- The plate that spreads a drone motor's mounting screws over a plastic nose.
- It is bonded into a round recess in the nose's face, 60.5 mm across and 2 mm deep.
- Behind it: 5 mm of nylon with four metal spacers, 8 mm outside, then the motor.
- Motor: four M4 button-head screws on a 30 mm circle, put in from the front. A 10 mm shaft passes through the middle.
- A propeller hub turns 4 mm in front of the nose's face.
- Cooling air must reach the motor through four 8 mm holes in the nose, on a 46 mm circle, midway between the screws.
- Load: 3 N·m of torque, and about 50 N pulling aft at launch. The motor gets hot.
- 40 a year.

Screw heads directly on hot nylon would sink in and work loose. A metal disc takes them instead, and the spacers carry the clamping force straight to the motor.

Aluminium 6061-T6, 2 mm thick, fills the recess flush. That leaves the 2.2 mm screw heads 1.8 mm short of the turning hub, so a thicker plate standing proud would use up the gap. The disc is 60 mm across and bears on the nylon well outside the screw circle, which spreads the 50 N launch pull to almost nothing.

All features are round holes in a flat disc, so laser cutting finishes it in one step. The 14 mm centre hole clears the shaft by 2 mm all round. The screw holes are 4.5 mm, so the spacers and the motor's threads set the position. Four 8 mm vents line up with those of the nose, and leave 3 mm of metal to the rim.

The model, in build123d:

```python
"""Firewall."""

import math
from build123d import *

CLEAR = {2.5: 2.9, 3: 3.4, 4: 4.5, 5: 5.5, 6: 6.6, 8: 9}  # clearance holes
MOTOR_PCD = 30
FIREWALL = (60, 2)


def sin(a):
    return math.sin(math.radians(a))


def cos(a):
    return math.cos(math.radians(a))


def holes(places, d):
    with Locations(*places):
        Circle(d / 2, mode=Mode.SUBTRACT)


def swung(point, angle):
    return point[0] * cos(angle) - point[1] * sin(angle), point[0] * sin(angle) + point[1] * cos(angle)


MOTOR_HOLES = [swung((MOTOR_PCD / 2, 0), 45 + 90 * k) for k in range(4)]
MOTOR_VENTS = [swung((23, 0), 90 * k) for k in range(4)]

with BuildPart() as firewall:
    with BuildSketch():
        Circle(FIREWALL[0] / 2)
        holes([(0, 0)], 14)
        holes(MOTOR_HOLES, CLEAR[4])
        holes(MOTOR_VENTS, 8)
    extrude(amount=FIREWALL[1])

result = firewall.part
```
